A robot joint needs a hollow motor shaft for 3,000 rpm and 12 N m at peak, 600 a year. Heights count from the output-side face of the front bearing: 30 mm bearings sit at 0 to 7 and 100 to 107 mm, the second holding the shaft both ways; a wave generator with a 34 mm bore and four M4 screws on a 42 mm circle sits at 11.5 to 25.5 mm, a 50 mm lip seal at 50 to 54 mm, the rotor's hub, bore 51 mm, at 59.5 to 90.5 mm, a 5 N m brake at 107 to 131 mm (open to 39 mm below its hub, which starts at 110.6 mm with a 30.6 mm mouth and has a 29 mm bore with flats 27.5 mm apart), and an encoder ring, bore 27 mm, at 131 to 136 mm. A second seal's lip runs on 30 mm at −3.5 mm, and a 22 mm cable tube passes through, with a wide shoulder at −6.3 mm.

Two seal lips run on this shaft and its walls are thin, so it is 42CrMo4: turned, hardened on the seal lands and ground on the seats.

The largest diameter is a 55 mm collar just below the rotor hub. From there the steps fall toward both ends, so every part slides on from its own side. The rear bearing is held between a 33 mm shoulder and a circlip in a 29.2 mm groove.

The 24 mm bore leaves 1 mm round the cable tube. The wall is thinnest, 1.5 mm, under the encoder ring, where no drive torque passes. The brake acts on two flats, 27.3 mm apart, which leaves it 0.2 mm of play.

The wave generator centres on a 33.98 mm pilot and is screwed against the end of the 50 mm land. The nose stops at −5.7 mm, 0.6 mm short of the tube's shoulder.

CAD program (CadQuery, mm):

```python
"""Motor shaft 32. The front bearing's output-side face, from which the brief counts heights, is at z = -92; z rises toward the encoder ring."""

import cadquery as cq

SLIP = 0.04  # play of a spigot or pilot
FLAT_PLAY = 0.2
BOND = 0.05  # play of a seat with retaining compound
CAM_PLAY = 0.02  # of the wave generator's pilot and the reducer's two h7 pilots
RING_GRIP, RING_PLAY = 0.01, 0.02  # a bearing's inner ring on the ground motor shaft (k5), its outer ring in aluminium (G7)
LEAD, BREAK = 0.5, 0.3  # lead-in chamfer, broken edge

# diameters
front = rear = 30 + RING_GRIP
shaft_bore = 24
land = 50
rotor_collar, rotor_seat = 55, 51 - BOND
abutment = 33
hub, flats = 29 - SLIP, 27.5 - FLAT_PLAY
ring_seat = 27 - RING_PLAY
clip_groove, clip_slot, clip_edge = 29.2, 1.6, 1.5
shank = 3.6  # the rear bearing's seat runs on past the bearing by this much, circlip and lead-in included
cam_pilot = 34 - CAM_PLAY
CAM_SCREWS = 4
cam_circle, cam_screw = 42, 4
thread_depth = 7.4

# heights of the stack, from the output to the cap
z_shaft = -97.7
z_spline = -85
z_flange = -66.5
z_land = -35
z_collar = -32.5
z_rotor_top = -1.5
z_rear = 8
z_groove = 14.95
z_brake = 15
z_hub = 39
z_tip = 44

shaft = (
    cq.Workplane("XZ")
    .moveTo(shaft_bore / 2 + BREAK, z_shaft)
    .hLineTo(front / 2 - LEAD).line(LEAD, LEAD)
    .vLineTo(z_spline)
    .hLineTo(cam_pilot / 2 - BREAK).line(BREAK, BREAK)
    .vLineTo(z_flange)
    .hLineTo(land / 2 - LEAD).line(LEAD, LEAD)
    .vLineTo(z_land)
    .hLineTo(rotor_collar / 2)
    .vLineTo(z_collar)
    .hLineTo(rotor_seat / 2)
    .vLineTo(z_rotor_top - LEAD).line(-LEAD, LEAD)
    .hLineTo(abutment / 2 + 1).tangentArcPoint((-1, 1))
    .vLineTo(z_rear)
    .hLineTo(rear / 2)
    .vLineTo(z_groove)
    .hLineTo(clip_groove / 2)
    .vLineTo(z_groove + clip_slot)
    .hLineTo(rear / 2)
    .vLineTo(z_brake + clip_slot + clip_edge)
    .lineTo(hub / 2, z_brake + shank)
    .vLineTo(z_hub - BREAK).line(-BREAK, BREAK)
    .hLineTo(ring_seat / 2)
    .vLineTo(z_tip - BREAK).line(-BREAK, BREAK)
    .hLineTo(shaft_bore / 2 + BREAK).line(-BREAK, -BREAK)
    .vLineTo(z_shaft + BREAK)
    .close()
    .revolve(360, (0, 0, 0), (0, 1, 0))
)

# two flats drive the brake hub
flat_cuts = (
    cq.Workplane("XY", origin=(0, 0, z_brake + shank))
    .pushPoints([(0, (flats + hub) / 2), (0, -(flats + hub) / 2)])
    .rect(2 * hub, hub)
    .extrude(z_hub - z_brake - shank)
)

cam_threads = (
    cq.Workplane("XY", origin=(0, 0, z_flange))
    .polarArray(cam_circle / 2, 0, 360, CAM_SCREWS)
    .circle(cam_screw / 2)
    .extrude(thread_depth)
)

result = shaft.cut(flat_cuts).cut(cam_threads)
```
